The GPS receiver of a survey drone sits on top of a stack of noisy circuit boards, and needs a conducting ground plane round its antenna that also screens it from below. The piece lies on the receiver's 50 mm square board, held by the stack's M3 posts on a 38 mm square. The antenna, 20 mm square and 4 mm high, stands in the middle and must see the sky. A cover surrounds everything: it leaves a radius of 43 mm at the board's top face and 52 mm at 10 mm lower. The only loads are its own weight and vibration. 300 a year.

A ground plane has to conduct and weigh little, so this is 0.5 mm aluminium sheet, laser-cut, bent and painted.

The flat top is 51 mm square and just covers the board. Its 28 mm window leaves 4 mm clear on each side of the antenna. Four 3.4 mm holes drop over the posts, which clamp the sheet to the board, so it needs no fixings of its own.

A flat plate reaching 15 mm further on each side would hit the cover, but the cover widens downward. So each edge carries a skirt 15 mm long, bent down 42 degrees, which adds area and screens the edges of the stack. The bends have a 1 mm inner radius, twice the sheet's thickness. Round reliefs at the corners let neighbouring skirts fold without tearing.

The part in build123d (millimetres):

```python
"""GPS shield. A ground plane with four skirts; z = 0 lies on the GPS board."""

from build123d import *

M3_HOLE = 3.2
STACK_PITCH = 38
SHIELD_T, SHIELD_TOP, SHIELD_BEND, SHIELD_R, SHIELD_WINDOW = 0.5, 51, 42, 1, 28
SHIELD_FLAP = [(0, 24), (2, 24), (11, 27.5), (15, 25.5)]  # down the flap, half width
BOTH = (1, -1)


def grid(x, y):
    return [(i * x / 2, j * y / 2) for i in BOTH for j in BOTH]


def outline(plane, *points):
    """A closed polygon as a sketch on that plane."""
    with BuildSketch(plane) as sketch:
        with BuildLine():
            Polyline(*points, close=True)
        make_face()
    return sketch.sketch


root = SHIELD_FLAP[0][1]
bend = Axis((SHIELD_TOP / 2, 0, -SHIELD_R), (0, 1, 0))
slope = Pos(SHIELD_TOP / 2, 0, -SHIELD_R) * Rot(0, SHIELD_BEND, 0) * Pos(0, 0, SHIELD_R)
with BuildPart() as skirt:
    revolve(outline(Plane.YZ.offset(SHIELD_TOP / 2), (-root, 0), (root, 0), (root, SHIELD_T), (-root, SHIELD_T)), bend, SHIELD_BEND)
    extrude(outline(Plane(slope), *[(x, -y) for x, y in SHIELD_FLAP], *SHIELD_FLAP[::-1]), SHIELD_T, dir=Plane(slope).z_dir)
with BuildPart() as shield:
    with BuildSketch():
        Rectangle(SHIELD_TOP, SHIELD_TOP)
        with Locations(*grid(SHIELD_TOP, SHIELD_TOP)):  # corner reliefs
            Circle(SHIELD_TOP / 2 - root, mode=Mode.SUBTRACT)
        RectangleRounded(SHIELD_WINDOW, SHIELD_WINDOW, 3, mode=Mode.SUBTRACT)
        with Locations(*grid(STACK_PITCH, STACK_PITCH)):
            Circle(M3_HOLE / 2 + 0.1, mode=Mode.SUBTRACT)
    extrude(amount=SHIELD_T)
    with PolarLocations(0, 4):
        add(skirt.part)

result = shield.part
```
